Students change the battery of a 26 g indoor robot between flights, by hand and without tools. The holder is bonded to the fuselage, a 2 mm square upright carbon tube.

Datum: the tube's axis, with y toward the craft's back and z 0 at the cell's foot.

- Cell: 5.3 g, 42 mm long, its centre at x -3, y 15. The pouch is 6 mm in x and 12 mm in y, with 1.2 mm corners. From z 34 up a hard head measures 6.6 x 12.6 mm, with 0.8 mm corners.
- A plug enters the head's top at its centre. Its grip is 5.2 mm long in y.
- The cell goes in and out toward the back.
- The pouch must not be pinched.
- Insertion under 10 N. It must stay in at 50 g in a hard landing, which is 2.6 N in any direction.
- 20 a year.

Snap jaws, end stops and tube seats in one piece call for printing, and at 20 a year resin needs no mould.

A 3 mm spine runs along the cell's front between a floor and a roof, 42.3 mm apart, so the cell has 0.3 mm of end play. These stops take landing loads along the tube. The roof reaches only 3.2 mm over the head, which leaves the plug free.

Two clips open to the back. The one 5 mm high grips the hard head, the one 3 mm high steadies the pouch. Both leave 0.1 mm round the cell. The upper clip's barbs reach 0.8 mm in behind the head's corners, with a 30 degree lead for entry and a steeper 60 degree face to hold. I estimate 4 N to push in and 8 N to pull out at the head, both to be tested.

The lower clip has no barbs, as they would pinch the pouch at every change: they would stand 4.4 mm apart, and the 6 mm pouch would have to force them open with about 1.5 N a side. Its jaws stay 6.2 mm apart up to their flared mouth. But the cell's middle, at z 21, lies nearer this clip, so of 2.6 N toward the back 2.6 x (39.8 - 21) / (39.8 - 10.5) = 1.7 N would fall to it, and plain jaws can't hold that. So a soft hook-and-loop strap, 5 mm wide, goes round the pouch and the spine at z 21, drawn snug but not tight, and takes the load toward the back. It is opened by hand for each change.

Two arms, 3 mm high, join the clips to collars on the tube. Small ribs in the collars' holes square them while the glue sets.

The model, in build123d:

```python
"""Cell cradle. A spine on two arms. The cell snaps in from the back, between a floor and a roof; one clip holds its head, the other steadies the pouch, which a soft strap round the spine holds in."""

import math
from build123d import *

FUSELAGE_SIDE = 2
FUSELAGE_CORNER = 0.15
CRUSH_R, CRUSH_PITCH = 0.2, 1.2  # ribs that square a printed fitting on the tube
SLIP = 0.2  # play of a bonded seat that is printed or laser-cut
LEAD_IN = 0.2
CELL_THICK = 6
CELL_WIDTH = 12
CELL_LENGTH = 42
CELL_X = -3
CELL_Y = 15
CELL_CORNER, HEAD_CORNER, CELL_SKIN = 1.2, 0.8, 0.3
CELL_PLAY, CELL_END_PLAY = 0.1, 0.3  # room round the seated cell, and along it
CRADLE_DROP, CRADLE_SPINE, JAW_THICK, JAW_ROOT = 9, 3, 1.3, 1.8
POUCH_CLIP, HEAD_CLIP, CRADLE_ARM = 3, 5, 3  # heights
BARB, BARB_LAND, BARB_HOLD, BARB_LEAD, JAW_FLARE = 0.8, 0.3, 60, 30, 0.7  # on the head's clip only: the cell snaps in with about 4 N and pulls out at its head with 8
FLOOR_REACH, ROOF_REACH, STOP_THICK, STOP_RAMP = 6, 3.3, 1.6, 1  # the cell's end stops
FITTING_WALL = 0.8
POST_ARM_WIDTH = 2


def heading(a, b):
    return math.degrees(math.atan2(b[1] - a[1], b[0] - a[0]))


FUSELAGE_HOLE = FUSELAGE_SIDE + SLIP
COLLAR_SIDE = FUSELAGE_HOLE + 2 * FITTING_WALL
HEAD_THICK, HEAD_WIDTH = CELL_THICK + 2 * CELL_SKIN, CELL_WIDTH + 2 * CELL_SKIN


def bar_sketch(a, b, width):
    """A bar with round ends from a to b."""
    with BuildSketch(mode=Mode.PRIVATE) as bar:
        with Locations(((a[0] + b[0]) / 2, (a[1] + b[1]) / 2)):
            SlotCenterToCenter(math.dist(a, b), width, rotation=heading(a, b))
    return bar.sketch


def fuselage_hole(depth):
    """A printed seat with a lead-in at z = 0. Eight crush ribs square it on the tube, and the glue lies between them."""
    ribs = FUSELAGE_SIDE + 2 * CRUSH_R
    with BuildPart(mode=Mode.PRIVATE) as hole:
        with BuildSketch():
            RectangleRounded(FUSELAGE_HOLE, FUSELAGE_HOLE, FUSELAGE_CORNER)
            for pitches in ((ribs, CRUSH_PITCH), (CRUSH_PITCH, ribs)):
                with GridLocations(*pitches, 2, 2):
                    Circle(CRUSH_R, mode=Mode.SUBTRACT)
        extrude(amount=-depth)
        with BuildSketch():
            Rectangle(FUSELAGE_HOLE + 2 * LEAD_IN, FUSELAGE_HOLE + 2 * LEAD_IN)
        extrude(amount=-2 * LEAD_IN, taper=45)
    return hole.part


def clip_outline(thick, width, corner, barbed):
    """Two jaws round a section of the cell, open to the back, with a flared mouth; barbed ones catch behind its corners, plain ones don't pinch it."""
    side, front, tip = thick / 2 + CELL_PLAY, -width / 2 - CELL_PLAY, thick / 2 - BARB
    hold = math.radians(BARB_HOLD)

    def catch(x):
        return x, width / 2 - corner + (corner + CELL_PLAY - (x - thick / 2 + corner) * math.cos(hold)) / math.sin(hold)

    land = catch(tip)[1] + BARB_LAND
    mouth = land + (side + JAW_FLARE - tip) / math.tan(math.radians(BARB_LEAD))
    inside = [(tip, land), catch(tip), catch(side)] if barbed else [(side, mouth - JAW_FLARE / math.tan(math.radians(BARB_LEAD)))]
    with BuildSketch(mode=Mode.PRIVATE) as clip:
        Polygon((0, front - JAW_ROOT), (side + JAW_THICK, front - JAW_ROOT), (side + JAW_THICK, mouth), (side + JAW_FLARE, mouth), *inside, (side, front), (0, front), align=None)
        mirror(about=Plane.YZ)
        fillet(clip.vertices().group_by(Axis.Y)[0], JAW_THICK)
        fillet(clip.vertices().group_by(Axis.Y)[2], corner - CELL_PLAY)
    return clip.sketch


front, roof = CELL_Y - HEAD_WIDTH / 2 - CELL_PLAY, CELL_LENGTH + CELL_END_PLAY
back = front - JAW_THICK
clips = (CRADLE_DROP, POUCH_CLIP, CELL_THICK, CELL_WIDTH, CELL_CORNER, False), (roof - HEAD_CLIP, HEAD_CLIP, HEAD_THICK, HEAD_WIDTH, HEAD_CORNER, True)  # only the hard head meets barbs
with BuildPart() as cradle:
    with BuildSketch(Plane.YZ.offset(CELL_X)):
        Polygon((back, -STOP_THICK), (front + FLOOR_REACH, -STOP_THICK), (front + FLOOR_REACH, -STOP_RAMP), (front + FLOOR_REACH - 2 * STOP_RAMP, 0), (front, 0), (front, roof),
                (front + ROOF_REACH - STOP_RAMP, roof), (front + ROOF_REACH, roof + STOP_RAMP), (front + ROOF_REACH, roof + STOP_THICK), (back, roof + STOP_THICK), align=None)
    extrude(amount=CRADLE_SPINE / 2, both=True)
    for z, height, thick, width, corner, barbed in clips:
        with BuildSketch(Plane.XY.offset(z)):
            with Locations((CELL_X, CELL_Y)):
                add(clip_outline(thick, width, corner, barbed))
        extrude(amount=height)
        with BuildSketch(Plane.XY.offset(z)):
            RectangleRounded(COLLAR_SIDE, COLLAR_SIDE, 1)
            add(bar_sketch((0, 0), (CELL_X, back), POST_ARM_WIDTH))
        extrude(amount=CRADLE_ARM)
        with Locations((0, 0, z + CRADLE_ARM)):
            add(fuselage_hole(CRADLE_ARM), mode=Mode.SUBTRACT)

result = cradle.part
```
